A balancing toy is held up by a flywheel at 5,600 rpm. This part joins the ballast to the motor's shaft. The rotor will not be balanced after assembly.

Datum: spin axis, z = 0 on top of the lower bearing (mm).
- Shaft: 2 across, knurled in its middle, runs right through; up to 1.8 N mm.
- Ballast: four steel rings, each 1 thick, 75.4 outside, 63 inside, with four 2.6 holes on radius 34.6; 42 g together.
- Lid: 78.6 across, seated at z 8.5, with a skirt 75.9 across and 1.9 deep. Its centre hole is 5.3.
- Fixed parts: the bearing, 5 across, in a boss 7.4 across and level with it; a stop above the shaft's hub at z 11.6; a panel at z −1.7 within radius 16; a deck at z −3.1; guards at radius 41.6.
- In a 50 g landing the rotor's 29 N must pass to the bearing or the stop, not the shaft.
- 300,000 a year, used indoors.

At this speed every 0.05 mm of eccentricity in a 60 g rotor gives 1 N of shaking, so the bore and the rings' seat must be concentric as moulded. One core forms both. Twelve crush ribs stand 0.1 mm into the rings' edge and centre them, so the pegs through the holes can be loose.

The material is ABS, which lets the four 2.4 mm pegs be hot-staked over the stack into 3.6 mm heads. Eight pads carry the rings underneath.

The hub is 5 mm across and 10.7 mm long. It ends 0.6 mm over the bearing and 0.3 mm under the stop, and so takes the landing. Its bore grips 6 mm of shaft with 0.025 mm of interference, level with the rings.

The outer wall is 1.3 mm and the floor 1.2 mm. The floor's middle is raised to clear the bearing and its boss, and six ribs stiffen it.

The model, in CadQuery:

```python
"""Flywheel shell. As staked. Its z = 0 is the underside of the rim, 1 mm below the brief's datum."""

import math
import cadquery as cq

DRAFT = 0.6  # degrees, on the deeper walls along a mould's pull
SLOPE = math.tan(math.radians(DRAFT))
WALL, RIB = 1.2, 1
ROOT_R = 0.4  # inside corners
HUB_PRESS = 0.025  # interference of the steel shaft in the hub's bore
CRUSH, CRUSH_D = 0.1, 1  # how far a crush rib stands into what it grips, and its width
LEAD = 0.3  # lead-in chamfers
Z_LOWER = 43.7  # top of the lower deck
Z_FLYWHEEL = 45.8  # underside of its rim
Z_UPPER = 61.2  # top of the upper deck
HOOD_H = 0.2
MOTOR_SHAFT_D = 2
BUFFER_Z = -2.8
FLY_D, FLY_H, FLY_WALL = 78.6, 11, 1.3
FLY_WELL_D, FLY_STEP = 56, 1.6  # the middle is raised over the deck's bearing
FLY_RECESS_D, FLY_RECESS = 14, 2.5
FLY_HUB_D, FLY_GRIP_L, FLY_RIBS, FLY_RIB_H = 5, 6, 6, 2.6
FLY_HUB_GAPS = (0.6, 0.3)  # over the bush and under the upper deck: a landing passes through the hub, not the shaft
LID_STEP = 0.3
BALLAST_D, BALLAST_BORE, BALLAST_T, BALLAST_COUNT = 75.4, 63, 1, 4
BALLAST_Z = 2.8
BALLAST_PEG_R = 34.6
BALLAST_PEG_D = 2.4
BALLAST_PEGS = 4
BALLAST_RIBS, STAKE_D, STAKE_H = 12, 3.6, 0.8  # crush ribs centre the rings, and the pegs are hot-staked over them
BUSH_L = 2
BUSH_SEAT = 0.9
FLY_FLOOR = FLY_STEP + WALL
LID_SEAT = FLY_H - LID_STEP - WALL
BALLAST_TOP = BALLAST_Z + BALLAST_COUNT * BALLAST_T
Z_BUSH = Z_LOWER + HOOD_H + BUSH_SEAT
FLY_HUB = (Z_BUSH + BUSH_L + FLY_HUB_GAPS[0] - Z_FLYWHEEL, Z_UPPER + BUFFER_Z - FLY_HUB_GAPS[1] - Z_FLYWHEEL)


def post(d, z0, z1):
    """A round post or core pin, d across at z0, that narrows by the draft toward z1."""
    return cq.Solid.makeCone(d / 2, d / 2 - abs(z1 - z0) * SLOPE, abs(z1 - z0), cq.Vector(0, 0, z0), cq.Vector(0, 0, z1 - z0))


def mouth(d, z, way, lead=LEAD):
    """The lead-in of a bore of d that opens at z toward way (1 up, -1 down)."""
    return cq.Solid.makeCone(d / 2 + lead, d / 2 - LEAD, lead + LEAD, cq.Vector(0, 0, z), cq.Vector(0, 0, -way))


def spokes(count, x0, x1, z0, z1):
    """Drafted radial ribs from x0 to x1, full size at z0."""
    return (
        cq.Workplane("XY", origin=(0, 0, z0))
        .polarArray((x0 + x1) / 2, 0, 360, count)
        .rect(x1 - x0, RIB)
        .extrude(z1 - z0, taper=DRAFT)
    )


def ballast_pegs(z=0):
    return cq.Workplane("XY", origin=(0, 0, z)).polarArray(BALLAST_PEG_R, 45, 360, BALLAST_PEGS)


def flywheel_tray(peg_top):
    """A tray for the ballast, with pegs that end at peg_top; origin on its axis, level with the underside of its rim."""
    r, lean = FLY_D / 2, LID_SEAT * SLOPE
    well, recess, hub = FLY_WELL_D / 2, FLY_RECESS_D / 2, FLY_HUB_D / 2
    step, (nose, top) = FLY_RECESS - FLY_STEP, FLY_HUB
    under = [(recess - step, FLY_RECESS), (recess, FLY_STEP), (well, FLY_STEP), (well + FLY_STEP, 0)]
    over = [(x + WALL * math.tan(math.pi / 8), z + WALL) for x, z in under[::-1]]
    profile = (
        cq.Sketch()
        .polygon([
            (0, nose), (hub - LEAD, nose), (hub, FLY_RECESS), *under,
            (r - lean, 0), (r, LID_SEAT), (r - FLY_WALL, LID_SEAT), (r - FLY_WALL - lean, WALL), *over,
            (hub + lean, FLY_RECESS + WALL), (hub, top), (0, top), (0, nose),
        ])
        .vertices(cq.selectors.BoxSelector((1, -1, -1), (r + 1, BALLAST_TOP, 1)))
        .fillet(ROOT_R)
    )
    shell = cq.Workplane("XZ").placeSketch(profile).revolve(360, (0, 0, 0), (0, 1, 0))

    # Ribs, pads under the ballast, crush ribs round it and pegs through it
    shell = shell.union(spokes(FLY_RIBS, hub - 0.5, well, FLY_FLOOR - 0.1, FLY_FLOOR + FLY_RIB_H))
    shell = shell.union(spokes(2 * BALLAST_PEGS, BALLAST_BORE / 2, r - FLY_WALL, WALL, BALLAST_Z))
    crush_ribs = (
        cq.Workplane("XY", origin=(0, 0, WALL))
        .polarArray(BALLAST_D / 2 - CRUSH + CRUSH_D / 2, 7.5, 360, BALLAST_RIBS)
        .circle(CRUSH_D / 2)
        .extrude(BALLAST_TOP + 2 * LEAD - WALL)
        .faces(">Z")
        .edges()
        .chamfer(LEAD)
    )
    shell = shell.union(crush_ribs)
    pin = post(BALLAST_PEG_D, WALL, peg_top)
    shell = shell.union(ballast_pegs().eachpoint(lambda loc: pin.moved(loc)))

    # The motor's shaft runs right through the hub, which grips it level with the ballast
    bore, grip = MOTOR_SHAFT_D - HUB_PRESS, nose + FLY_GRIP_L
    return (
        shell
        .cut(cq.Workplane("XY", origin=(0, 0, nose)).circle(bore / 2).extrude(FLY_GRIP_L))
        .cut(cq.Workplane(obj=post(bore + 2 * (top - grip) * SLOPE, top, grip)))
        .cut(cq.Workplane(obj=mouth(MOTOR_SHAFT_D, top, 1)))
    )


def stake_heads():
    return (
        ballast_pegs(BALLAST_TOP)
        .circle(STAKE_D / 2)
        .extrude(STAKE_H)
        .faces(">Z")
        .edges()
        .fillet(STAKE_H - 0.2)
    )


result = flywheel_tray(BALLAST_TOP).union(stake_heads())
```
